This column of a wheeled wall printer stands on the deck and also carries the whole machine, 600 N, when it hangs from a hoist. From its foot's centre (x along the wall, y toward it, z up), pairs of M8 screws at x ±20 hold it at z 0 and hold a top plate at z 1630; M6 bolts cross it along y at x ±20, z 545 (heads toward the wall), and at x 20, z 862 and x -20, z 1578 and 1600 (heads away from it), and one crosses along x at z 1150 (head on the +x side). Four leads, a bundle 11 mm across, run inside from the front at z 70 to the back at z 1270; a push-in bush in front and a socket's sleeve behind, each for a 14 mm hole, keep them off the edges. Clips and the socket must fasten along its faces, and a moving plate passes at y 63; 200 a year.

Screws at both ends, fittings along the faces and leads inside all point to a hollow slotted profile. An 80 × 40 mm section of 6063 has two cores 40 mm apart, on the M8 positions. They are tapped 24 mm deep at both ends, three times the thread's diameter, which is ample for the hoist load. The 80 mm side lies along the wall.

The piece is sawn to 1630 mm, drilled and tapped; a welded column would need its own slots and straightening.

Each M6 bolt has a 7 mm hole through the section and an 11 mm bore through the slot's lips. The head sinks onto the core, so tightening does not crush the lips and nothing stands out.

The chamber between the cores carries the leads. Two 14 mm holes open it through the 1.8 mm wall, one in front and one behind. The crossing bolt at z 1150 passes through the chamber's middle and leaves room for the leads beside it. The slots take clips anywhere, and the socket over the back hole.

The model, in CadQuery:

```python
"""Front upright."""

import cadquery as cq

MODULE, PROFILE_R, PROFILE_WALL, CORE = 40, 4, 1.8, 6.8
SLOT, LIP, LIP_RETURN = 8.2, 4.5, 13
SLOT_W, SLOT_SHOULDER, SLOT_FLOOR, SLOT_DEEP = 20.4, 8.5, 10.6, 13.4
BOLT_HOLE, BOLT_HEAD_BORE, CORE_THREAD, TRUNK_HOLE = 7, 11, 24, 14
DECK_Z = 130
PULLEY_L = 28
PULLEY_MID = 18
MAST_RIGHT = 180
FRONT_X = MAST_RIGHT - MODULE
FRONT_TOP = 1760
REAR_X = MAST_RIGHT - MODULE / 2
RUNG_Z = 992
CROSSBAR_Z = 1280
TRUNK_IN_Z, TRUNK_OUT_Z = 200, 1400  # the head's leads run inside the front upright
BELT_X = 124
IDLER_Z = 1715
FORK_BOLTS = (-7, 15)
FORK_X = BELT_X - PULLEY_MID + PULLEY_L / 2
TIE_Z = 675

PROFILE_CORES = [(-MODULE / 2, 0), (MODULE / 2, 0)]


def slot_outline():
    """The corners of a T-slot in the upper face of a cell."""
    face = MODULE / 2
    half = [(SLOT / 2, face), (SLOT / 2, face - LIP), (LIP_RETURN / 2, face - LIP), (LIP_RETURN / 2, face - PROFILE_WALL),
            (SLOT_W / 2, face - PROFILE_WALL), (SLOT_W / 2, face - SLOT_SHOULDER), (SLOT_FLOOR / 2, face - SLOT_DEEP)]
    return [*half[::-1], *((-x, y) for x, y in half)]


def profile(length):
    """A cut length of 80 x 40 along z, with a T-slot in each free side of a cell."""
    face = MODULE / 2
    corner = face - SLOT_W / 2 - 2 * PROFILE_WALL
    bar = cq.Workplane("XY").rect(2 * MODULE, MODULE).extrude(length).edges("|Z").fillet(PROFILE_R)
    bar = bar.cut(cq.Workplane("XY").pushPoints(PROFILE_CORES).circle(CORE / 2).extrude(length))

    slot = cq.Workplane("XY").polyline(slot_outline()).close().extrude(length)
    for (x, y), side_turn in zip(PROFILE_CORES, (90, -90)):
        for turn in (0, 180, side_turn):
            bar = bar.cut(slot.rotate((0, 0, 0), (0, 0, 1), turn).translate((x, y, 0)))

    pockets = (
        cq.Workplane("XY")
        .rarray(2 * MODULE - 2 * PROFILE_WALL - corner, MODULE - 2 * PROFILE_WALL - corner, 2, 2)
        .rect(corner, corner)
        .extrude(length)
        .edges("|Z")
        .fillet(PROFILE_R - PROFILE_WALL)
    )
    bar = bar.cut(pockets)

    neck = face - SLOT_W / 2 - PROFILE_WALL
    quarter = [(SLOT_DEEP, SLOT_FLOOR / 2), (neck, SLOT_FLOOR / 2 + SLOT_DEEP - neck), (neck, face - PROFILE_WALL)]
    side = [(x, -y) for x, y in quarter[::-1]] + quarter
    middle = cq.Workplane("XY").polyline([*side, *((-x, -y) for x, y in side)]).close().extrude(length)
    return bar.cut(middle)


LENGTH = FRONT_TOP - DECK_Z
BOTTOM = cq.Workplane("XY").workplane(invert=True)
TOP = cq.Workplane("XY", origin=(0, 0, LENGTH))
RIGHT = cq.Workplane("YZ", origin=(MODULE, 0, 0))
BACK = cq.Workplane("ZX", origin=(0, MODULE / 2, 0))  # local points are (z, x)
FRONT = cq.Workplane("XZ", origin=(0, -MODULE / 2, 0))

BACK_BOLTS = [(TIE_Z - DECK_Z, x) for x, _ in PROFILE_CORES]
RIGHT_BOLTS = [(0, CROSSBAR_Z - DECK_Z)]
FRONT_BOLTS = [(x - FRONT_X, z - DECK_Z) for x, z in ((REAR_X, RUNG_Z), *((FORK_X, IDLER_Z + at) for at in FORK_BOLTS))]

upright = (
    profile(LENGTH)
    # cores tapped M8 at both ends
    .copyWorkplane(BOTTOM).pushPoints(PROFILE_CORES).hole(8, CORE_THREAD)
    .copyWorkplane(TOP).pushPoints(PROFILE_CORES).hole(8, CORE_THREAD)
    # holes for bolts across it, from the face of each head
    .copyWorkplane(BACK).pushPoints(BACK_BOLTS).cboreHole(BOLT_HOLE, BOLT_HEAD_BORE, LIP)
    .copyWorkplane(RIGHT).pushPoints(RIGHT_BOLTS).cboreHole(BOLT_HOLE, BOLT_HEAD_BORE, LIP)
    .copyWorkplane(FRONT).pushPoints(FRONT_BOLTS).cboreHole(BOLT_HOLE, BOLT_HEAD_BORE, LIP)
    # the leads' way in and out
    .copyWorkplane(FRONT).pushPoints([(0, TRUNK_IN_Z - DECK_Z)]).hole(TRUNK_HOLE, LIP)
    .copyWorkplane(BACK).pushPoints([(TRUNK_OUT_Z - DECK_Z, 0)]).hole(TRUNK_HOLE, LIP)
)

result = upright
```
